Inside an upright slot in each front post of a machine frame, this part receives the M5 screws of a door jamb, 140, 280, 500, 940, 1260 and 1620 mm above the post's foot, where a steel plate closes the slot; 80 are needed a year. The slot has a 6.2 mm mouth between lips 3 mm thick, is 16.3 mm wide behind them and narrows from 5.75 mm depth to 8.3 mm at its floor, 9.75 mm deep, and the screws reach 8.2 mm in. Through the hinge's lever, a person hanging on the open left door, the heavier one, pulls one screw with up to 185 N x 76 mm / 23 mm = 610 N (the levers of the lowest hinge's pin and of the screw about the jamb's rear edge), the fitter can't see or reach into the slot once the post stands, and parts over 1.6 m don't fit the shop's zinc bath.

Six plain nuts in an upright slot would slide down and have to be fished into line one by one. A single bar that stands on the plate at the slot's foot brings all six threads to their heights as soon as it is dropped in. So its length below the lowest hole matters: 140 mm, measured from the sawn foot. Above the top hole it ends after 8 mm, 1628 mm in all.

The bar is 10 x 5 mm. That passes the narrowing slot and bears on both lips, and 5 mm gives an M5 thread six turns, ample for 610 N.

It is bright flat bar, sawn and tapped, so 80 a year need no tools. Mild steel would have to be zinc-plated, and this length doesn't fit the bath; stainless 304 needs no coating.

The model, in build123d:

```python
"""Jamb nut strip. x runs up the post from its mid-height, 880 above its foot; the face at z = 0 bears on the slot's lips."""

from build123d import *

Z = Vector(0, 0, 1)
SIZE = 2000
FLOOR_GAP = 40
PROFILE_H = 100
SILL, LINTEL = FLOOR_GAP + PROFILE_H, SIZE - PROFILE_H
MID_Z = (SILL + LINTEL) / 2
SLOT_NUT_W = 10
SLOT_NUT_T = 5
STRIP_END = 8
JAMB_HOLES = (-740, -380, 60, 380, 740)  # from mid-height, clear of the hinges
JAMB_EARTH_Z = 420
LOW = (Align.CENTER, Align.CENTER, Align.MIN)
CUT = Mode.SUBTRACT


def at(point, way=Z, x=None):
    """The place at a point whose z points along way."""
    return Plane(origin=point, x_dir=x, z_dir=way).location


def block(xs, ys, zs, mode=Mode.ADD):
    with Locations((sum(xs) / 2, sum(ys) / 2, sum(zs) / 2)):
        Box(abs(xs[1] - xs[0]), abs(ys[1] - ys[0]), abs(zs[1] - zs[0]), mode=mode)


def about(size, middle=0):
    return middle - size / 2, middle + size / 2


def boss(points, way, d, length, mode=Mode.ADD):
    with Locations(*[at(p, way) for p in points]):
        Cylinder(d / 2, length, align=LOW, mode=mode)


def drill(points, way, d, depth):
    boss(points, way, d, depth, CUT)


def strip_span(holes, foot=None):
    return min(holes) - STRIP_END if foot is None else foot, max(holes) + STRIP_END


def nut_strip(holes, foot=None):
    """A flat bar for slot I6, tapped M5. In a post it goes on to a foot, which stands on the frame's base and so sets the height of its holes."""
    block(strip_span(holes, foot), about(SLOT_NUT_W), (-SLOT_NUT_T, 0))
    drill([(x, 0, 0) for x in holes], -Z, 5, SLOT_NUT_T)


JAMB_STRIP_HOLES = (JAMB_EARTH_Z - MID_Z, *JAMB_HOLES)

with BuildPart() as strip:
    nut_strip(JAMB_STRIP_HOLES, SILL - MID_Z)

result = strip.part
```
